We need the foot of a toy launcher, one per kit, 50,000 a year. Datum: the floor point below the middle of the launcher's tower, x pointing away from the vehicle.

The tower plugs in with four pegs at x ±20, y ±30 mm. Its feet cover x ±25 and y 25 to 35 mm on both sides, and must stand 8 mm above the floor. A hand pump must fit beside it, if need be with the tower moved 10 mm sideways: foot 28 mm square, pegs on a 20 mm square, 37.5 mm knob level with the tower's top, 127 N push. All pegs are 5 mm long, with grip ribs for 7.8 mm holes. Children will also build on it, on a 10 mm grid.

The docked vehicle's 67 mm tyres have their axle at x −67 and their inner faces 64 mm off the middle. Expect spilt water.

Since pump, tower and the child's own builds all use the grid, I fill the whole plate with holes: 8 by 12 of them on 80 × 120 mm. It runs from y −65 to 55, which leaves 30 mm beside the tower. That takes the pump's foot but not its knob, so the tower then moves one row over. The front edge is at x −45; at the plate's height the tyres reach back to about −45.3, so they just clear it.

It is injection moulded in ABS, 8 mm high as the tower demands. Each hole has an 8.5 mm mouth to lead the peg in, and narrows from 7.9 mm under it to 7.8 mm at 4.4 mm down; the peg's ribs grip in this taper, most tightly toward the peg's tip. Solid plastic between four holes would sink and cool slowly, so a diamond pocket takes it out, with triangular pockets along the edges. Sunk 4.5 mm deep from the top, these pockets would hold nearly 7 ml of spilt water, so they are sunk from the underside instead, up to 6 mm above the floor, which leaves 2 mm on top. Halfway along, the pump stands over the underside's cross-shaped foot, so its push goes straight to the floor.

CAD program (CadQuery, mm):

```python
"""Base plate, top up. The origin is its corner on the floor; the brief's datum lies at x 45, y 65."""

import cadquery as cq

PITCH = 10
HALF = PITCH / 2
DRAFT = 0.6
HOLE_D = 7.8
HOLE_FLARE = 0.05
MOUTH_D = 8.5
MOUTH_DEPTH = 0.6
CORE_OUT = [(1.6, 3.95), (-1.6, 3.95), (0, 1.6)]  # the triangle between two holes
BASE_X, BASE_Y, BASE_HEIGHT = 8 * PITCH, 12 * PITCH, 8
BASE_RELIEF, BASE_FOOT_X, BASE_FOOT_Y = 2, 4 * PITCH, 6 * PITCH
BASE_DIAMOND, BASE_CORE_DEPTH, BASE_LAND = 3, 6, 1.6  # the pockets are cored from the floor up, so that they hold no spilt water
UP = (True, True, False)


def grid(length):
    """The hole positions along a side of the plate."""
    return list(range(int(HALF), int(length), PITCH))


def hole_end(face, land):
    """The (radius, z) profile of a hole from the end of its land out through its mouth."""
    r, floor = HOLE_D / 2, face - MOUTH_DEPTH
    return [(r, land), (r + HOLE_FLARE, floor), (MOUTH_D / 2 - HOLE_FLARE, floor), (MOUTH_D / 2, face), (0, face)]


def copies(tool, places):
    """One copy of the tool at each place."""
    shape = tool.val()
    return cq.Workplane("XY").pushPoints(places).eachpoint(lambda loc: shape.moved(loc), True)


xs, ys = grid(BASE_X), grid(BASE_Y)
foot = cq.Workplane("XY", origin=(BASE_X / 2, BASE_Y / 2, 0))
plate = (
    cq.Workplane("XY", origin=(0, 0, BASE_RELIEF))
    .rect(BASE_X, BASE_Y, centered=False)
    .extrude(BASE_HEIGHT - BASE_RELIEF, taper=DRAFT)
    .union(foot.box(BASE_FOOT_X, BASE_Y, BASE_RELIEF, centered=UP))
    .union(foot.box(BASE_X, BASE_FOOT_Y, BASE_RELIEF, centered=UP))
)

hole = (
    cq.Workplane("XZ")
    .polyline([(0, 0), (HOLE_D / 2 + HOLE_FLARE, 0), (HOLE_D / 2, BASE_RELIEF), *hole_end(BASE_HEIGHT, BASE_RELIEF + BASE_LAND)])
    .close()
    .revolve(360, (0, 0, 0), (0, 1, 0))
)
plate = plate.cut(copies(hole, [(x, y) for x in xs for y in ys]))

diamond = cq.Workplane("XY").polygon(4, 2 * BASE_DIAMOND).extrude(BASE_CORE_DEPTH, taper=DRAFT)
plate = plate.cut(copies(diamond, [(x + HALF, y + HALF) for x in xs[:-1] for y in ys[:-1]]))

edges = [(x + HALF, y, turn) for x in xs[:-1] for y, turn in ((ys[0], 180), (ys[-1], 0))]
edges += [(x, y + HALF, turn) for y in ys[:-1] for x, turn in ((xs[0], 90), (xs[-1], -90))]
triangle = cq.Workplane("XY").polyline(CORE_OUT).close().extrude(BASE_CORE_DEPTH, taper=DRAFT)
plate = plate.cut(copies(triangle, [cq.Location(cq.Vector(x, y, 0), cq.Vector(0, 0, 1), turn) for x, y, turn in edges]))

result = plate
```
